The player of a gourd flute blows through this part, holding it between the lips, and it passes breath of up to 3 kPa into the wind chest below. The chest ends in a flat top 21 mm across, with a 16 mm hole through its 2 mm ABS wall. The joint must be airtight for good and resist the lips' sideways push. Moist breath and frequent wiping are normal. The case leaves 40 mm of height above the flat top. Yearly need: 12,000.

It is injection-moulded in ABS, the same plastic as the chest, so one cement bonds both. It stands 22 mm above the chest. A 9 mm waist below an 11 mm tip gives the lips something to hold. The tip flares to 12 mm at its corner, and rounding that edge to 1.5 mm brings it down to 11 mm.

The 15.8 mm spigot leaves 0.2 mm for glue in the hole. Since the chest's wall is only 2 mm thick, the 21 mm shoulder carries much of the bond and takes the tilting load.

The bore is 6 mm at the tip and 5.6 mm at the throat, 8 mm above the shoulder, then widens to nearly 12 mm in the spigot. Two cores meet at that throat, each drafted toward its own end. This keeps the wall near 1.6 mm at the waist and 2 mm in the spigot.

The part in FreeCAD (millimetres):

```python
"""Mouthpiece."""

import math

import FreeCAD as App
import Part
from FreeCAD import Vector

GLUE = 0.2  # play on the diameter of a glued seat
TAPER = 0.2
MOUTH_BASE_D = 21
NECK_D = 16
MOUTH_H, MOUTH_TIP_D, MOUTH_WAIST_D, MOUTH_WAIST_Z, MOUTH_R, MOUTH_LAND = 22, 12, 9, 12, 1.5, 0.6
MOUTH_BORE, MOUTH_THROAT_Z, MOUTH_WALL, MOUTH_SPIGOT = 6, 8, 2, 6

spigot, waist = (NECK_D - GLUE) / 2, (MOUTH_WAIST_D / 2, MOUTH_WAIST_Z)
base, tip = (MOUTH_BASE_D / 2, MOUTH_LAND), (MOUTH_TIP_D / 2, MOUTH_H)


def arc_from_waist(end):
    """Arc that leaves the waist vertically and ends at the given point."""
    dx, dz = end[0] - waist[0], end[1] - waist[1]
    r = (dx**2 + dz**2) / (2 * dx)
    half_angle = math.atan2(dz, r - dx) / 2
    mid = (
        waist[0] + r * (1 - math.cos(half_angle)),
        waist[1] + r * math.sin(half_angle),
    )
    return Part.Arc(*[Vector(x, 0, z) for x, z in (waist, mid, end)]).toShape()


# the flare leaves the waist vertically and ends at the base
flare = arc_from_waist(base)
lip = arc_from_waist(tip)

inside = Part.makePolygon([
    Vector(x, 0, z)
    for x, z in (
        tip,
        (MOUTH_BORE / 2, MOUTH_H),
        (MOUTH_BORE / 2 - TAPER, MOUTH_THROAT_Z),
        (spigot - MOUTH_WALL - TAPER, 0),
        (spigot - MOUTH_WALL, -MOUTH_SPIGOT),
        (spigot, -MOUTH_SPIGOT),
        (spigot, 0),
        (MOUTH_BASE_D / 2, 0),
        base,
    )
])

profile = Part.Face(Part.Wire([flare, lip] + inside.Edges))
mouth = profile.revolve(Vector(0, 0, 0), Vector(0, 0, 1), 360)

top = max(mouth.Faces, key=lambda f: f.CenterOfMass.z)
rim = max(top.Edges, key=lambda e: e.Length)
mouth = mouth.makeFillet(MOUTH_R, [rim])

result = mouth
Part.show(result)
```
